One end of a universal joint's cross turns in this cap, which is pushed into a bracket from outside. Datum: the cap's seating face, outward positive.

- Bracket: a 40 mm seat in a cheek 27 mm thick, with M5 threads on a 40 mm square.
- A 0.3 mm shim ring, 40 by 50 mm, lies under the seating face and sets the end float. It must lie flat.
- Journal: 25 mm in diameter, its tip at +1.2 and its shoulder at -29.3.
- Bought parts to house: a wrapped dry bush 25 x 28 x 25, which takes its bore from its housing; a thrust washer 12 x 24 x 1.5; a dust seal 25 x 32 x 4.
- The washer should be replaceable without pressing out the bush.
- Load: 6.9 kN across the journal, swinging slowly, and 7.8 kN for a moment in an emergency. The joint leans up to 41 degrees along the journals' axis, and one cap then also takes the thrust of both ends: up to 2 × 6.9 × sin 41° = 9.1 kN outward, or 10.2 kN in the emergency. No magnetic material.
- 120 a year.

A wrapped bush is only as round as its housing, so the 28 mm seat is turned to H7 in the same chucking as the 39.95 mm spigot. That also keeps the journal concentric with the bracket. The material is 6061-T6, anodised; the bush, at 6,900 / (25 × 25) = 11 MPa, takes the wear.

The spigot is 28 mm long, to hold the bush and, at its mouth, the dust seal. Around the bush the wall is 6 mm. The bottom is blind. A recess 24.2 mm across and 1.2 mm deep holds the thrust washer, which stands 0.3 mm proud to meet the journal. At 24 mm it comes out through the 25 mm bush. The journal's chamfered end, 23 mm across, bears on 302 mm² of it, so the highest thrust gives 10,200 / 302 = 34 MPa, which a dry washer stands at this slow swing.

The flange is milled to 52 mm square and 8 mm thick, for four M5 screws. Even two of them would hold the thrust, at 5.1 kN each: an M5 screw of A4-70 yields at 450 × 14.2 = 6.4 kN. A groove 2 mm wide at the spigot's root keeps any corner radius away from the shim. Outside, the boss is 42 mm in diameter, which leaves room for the screw heads.

The model, in CadQuery:

```python
"""Bearing cap. The flange bears on its shim at z = 0."""

import cadquery as cq

CLEAR = {4: 4.5, 5: 5.5, 6: 6.6, 8: 9, 10: 11, 12: 13.5}
SLIP = 0.05  # comes off the shaft of each running or sliding fit
BREAK = 0.5
SEAT_D = 40
CAP_W, CAP_T, CAP_CORNER, CAP_BOSS, CAP_H, CAP_SPIGOT = 52, 8, 4, 42, 23, 28
CAP_SCREWS = [(sx * 20, sy * 20) for sx in (-1, 1) for sy in (-1, 1)]  # M5
BUSH_D = 28
DISC_D = 24
DISC_T = 1.5
DISC_Z = 1.2
DISC_PROUD = 0.3
CAP_FLOOR, BUSH_STOP = DISC_Z + DISC_T, DISC_Z + DISC_PROUD
CAP_UNDERCUT = (SEAT_D - 1, -2, 2)  # lets the shim lie flat
DUST_D, DUST_L = 32, 4

flange = (
    cq.Workplane("XY")
    .rect(CAP_W, CAP_W)
    .extrude(CAP_T)
    .edges("|Z")
    .chamfer(CAP_CORNER)
    .faces(">Z")
    .workplane()
    .pushPoints(CAP_SCREWS)
    .hole(CLEAR[5])
)
boss = cq.Workplane("XY").circle(CAP_BOSS / 2).extrude(CAP_H).faces(">Z").edges().chamfer(1)
spigot = cq.Workplane("XY").circle((SEAT_D - SLIP) / 2).extrude(-CAP_SPIGOT).faces("<Z").edges().chamfer(1)

undercut_d, undercut_z, undercut_w = CAP_UNDERCUT
undercut = (
    cq.Workplane("XY", origin=(0, 0, undercut_z))
    .circle(SEAT_D / 2)
    .circle(undercut_d / 2)
    .extrude(undercut_w)
)

cap = flange.union(boss).union(spigot).cut(undercut)

# Disc pocket, bush bore and dust seal bore, all from the spigot end
cap = cap.faces("<Z").workplane(origin=(0, 0, 0)).hole(DISC_D + 0.2, CAP_SPIGOT + CAP_FLOOR)
cap = cap.faces("<Z").workplane(origin=(0, 0, 0)).hole(BUSH_D, CAP_SPIGOT + BUSH_STOP)
cap = cap.faces("<Z").workplane(origin=(0, 0, 0)).hole(DUST_D, DUST_L)

# Lead-ins of the dust seal bore and the bush bore
cap = cap.faces("<Z").edges(cq.selectors.RadiusNthSelector(0)).chamfer(BREAK)
cap = cap.faces("%PLANE").faces("<Z[-2]").edges(cq.selectors.RadiusNthSelector(0)).chamfer(BREAK)

result = cap
```
